An air pump stands on the floor tray of a laboratory cabinet, below valves that may drip solvent, and its motor needs a roof; 200 are needed a year. Measured from the motor's fan end and up from the tray, the motor is 88 mm in diameter and 133 long with its axis 67 up, and its terminal box, centred 78 along, rises to 129. The pump head begins at 130 and reaches 147 up, with hoses coming down onto it, so the roof must stop short of it. The motor is enclosed to IP54 and draws cooling air in at its fan end, where at least 25 mm must stay free. The shield is TIG-welded to the tray, which is of 1.5 mm 304, and carries only its own weight.

Dripping solvent and a motor that needs air call for a roof with as few walls as possible. I fold it from 1.5 mm 304, which needs no coating that solvent could lift. One leg, 160 high, stands 32 mm beyond the fan end, leaving about 30 mm for air; the other three sides stay open. The roof is 155 x 116. It ends 7 mm before the pump head, so the last 10 mm of the motor rely on its own enclosure. Its underside clears the terminal box by 29.5 mm. At 58 mm either side of the axis, its edges drip 14 mm outside the motor. A 13 mm lip turned up at the free end keeps liquid from running toward the head and stiffens that edge. Two bends and a laser-cut blank make the whole part.

CAD program (FreeCAD, mm):

```python
"""Pump shield. Roofs the pump's motor against drips from the valves above.
x runs from the leg's outside face, 32 mm beyond the motor's fan end, toward the pump head; y = 0 is the motor's axis; z is up from the tray."""

import math
import FreeCAD as App
import Part
from FreeCAD import Vector

SHEET = 1.5
BEND = 1.5
LIP = 13
SHIELD = (155, 116, 160)


def polar(r, angle, centre):
    a = math.radians(angle)
    return centre + Vector(r * math.cos(a), 0, r * math.sin(a))


def arc(r, start, end, centre):
    """An arc in the xz plane, from angle start to angle end."""
    points = [polar(r, angle, centre) for angle in (start, (start + end) / 2, end)]
    return Part.Arc(*points).toShape()


w, l, h = SHIELD
outer = BEND + SHEET
top = h - SHEET + LIP
leg_bend = Vector(outer, -l / 2, h - outer)
lip_bend = Vector(w - outer, -l / 2, h + BEND)

# The folded sheet's section, extruded across its width
profile = Part.Wire([
    Part.makeLine(Vector(0, -l / 2, 0), polar(outer, 180, leg_bend)),
    arc(outer, 180, 90, leg_bend),
    Part.makeLine(polar(outer, 90, leg_bend), polar(BEND, 270, lip_bend)),
    arc(BEND, 270, 360, lip_bend),
    Part.makeLine(polar(BEND, 360, lip_bend), Vector(w - SHEET, -l / 2, top)),
    Part.makeLine(Vector(w - SHEET, -l / 2, top), Vector(w, -l / 2, top)),
    Part.makeLine(Vector(w, -l / 2, top), polar(outer, 360, lip_bend)),
    arc(outer, 360, 270, lip_bend),
    Part.makeLine(polar(outer, 270, lip_bend), polar(BEND, 90, leg_bend)),
    arc(BEND, 90, 180, leg_bend),
    Part.makeLine(polar(BEND, 180, leg_bend), Vector(SHEET, -l / 2, 0)),
    Part.makeLine(Vector(SHEET, -l / 2, 0), Vector(0, -l / 2, 0)),
])
shield = Part.Face(profile).extrude(Vector(0, l, 0))

result = shield
Part.show(result)
```
